In a wall barometer, a fine-threaded screw sets the height of the pressure capsule. Any play in its thread would show on the dial, and the setting must not creep. This piece presses the screw's flange away from the floor of the movement's frame.

Heights are from that floor:

- The flange is 6 mm across, on a 4 mm shank, with its underside at 2.0 mm. Setting moves it between 1.65 and 2.24 mm.
- The push must stay between 3 and 12 N over that travel.
- Around the shank stands a boss 6 mm across and 1.4 mm high. When the flange is lowest, the piece should lie on the boss as a stop.
- A rib 10 mm wide and 0.8 mm high crosses the floor under the axis.
- From 8 mm off the axis outward, the capsule can come down to 1.2 mm.

One is needed in each of 50,000 barometers a year.

A coil spring has no room between boss and flange, so I use a leaf: an arch of 0.25 mm stainless spring steel 301, stamped, bent and tumbled. It straddles the 10 mm rib and stands on the floor with its ends 11 mm either side of the axis.

Its thickness follows from the stop. With the flange at 1.65 mm, 0.25 mm of leaf on a 1.4 mm boss leaves nothing.

It is 10 mm wide in the middle, where a 4.2 mm hole passes the shank, and tapers to 5 mm at the ends, where bending is least. As fitted it gives about 6 N, falling to about 3.6 and rising to about 9.5 at the ends of travel. The weakest section is beside the hole: 3 N x 8 mm over 5.8 x 0.25²/6 is about 400 MPa, and about 630 with the leaf on the boss. Spring-hard strip bears that. The shape drawn is the fitted one, so the bends are made sharper to give the preload.

The model, in CadQuery:

```python
"""Lock spring, as fitted.

z = 0 is the underside of its flat top, 1.75 mm above the floor of the frame.
Names that end in _Z are heights from the wall, where the floor lies at SUPPORT_Z[1].
"""

import math

import cadquery as cq

PLAY = 0.1
SUPPORT_Z = (0.5, 1.7)
SEAM_Z = 4.45
CENTRE_H = 0.45
ZERO_D = 4
ZERO_FLANGE = (6, 0.3)
ZERO_Z = SEAM_Z - CENTRE_H
LOCK_T = 0.25
LOCK_W = 10
LOCK_TOP = 3
LOCK_END = 11
LOCK_R = 1
LOCK_Z = ZERO_Z - ZERO_FLANGE[1] - LOCK_T
LOCK_DROP = LOCK_Z - SUPPORT_Z[1]


def lock_plan():
    half = [(LOCK_W / 4, -LOCK_END), (LOCK_W / 2, -LOCK_TOP - 1), (LOCK_W / 2, LOCK_TOP + 1), (LOCK_W / 4, LOCK_END)]
    outline = [*half, *[(-x, -y) for x, y in half], half[0]]
    return (
        cq.Sketch()
        .polygon(outline)
        .vertices()
        .fillet(1)
        .reset()
        .circle(ZERO_D / 2 + PLAY, mode="s")
    )


half = [(LOCK_TOP, 0), (2 * LOCK_END - LOCK_TOP, -2 * LOCK_DROP)]
thick = LOCK_T
radius = LOCK_R
plan = lock_plan()

# Upper side of the strip, one thickness above the lower side
slope = math.atan2(half[0][1] - half[1][1], half[1][0] - half[0][0])
upper = [
    (half[0][0] + thick * math.tan(slope / 2), thick),
    (half[1][0] + thick * math.sin(slope), half[1][1] + thick * math.cos(slope)),
]

strip = (
    cq.Workplane("YZ")
    .polyline(
        [(-y, z) for y, z in reversed(half)]
        + half
        + upper[::-1]
        + [(-y, z) for y, z in upper]
    )
    .close()
    .extrude(10, both=True)
)

# Bends: inner radius below, outer radius above
strip = strip.edges("|X").edges(">Z").fillet(radius + thick)
strip = (
    strip.edges("|X")
    .edges(cq.selectors.BoxSelector((-20, -4, -0.01), (20, 4, 0.01)))
    .fillet(radius)
)

result = strip.intersect(cq.Workplane("XY").placeSketch(plan).extrude(10, both=True))
```
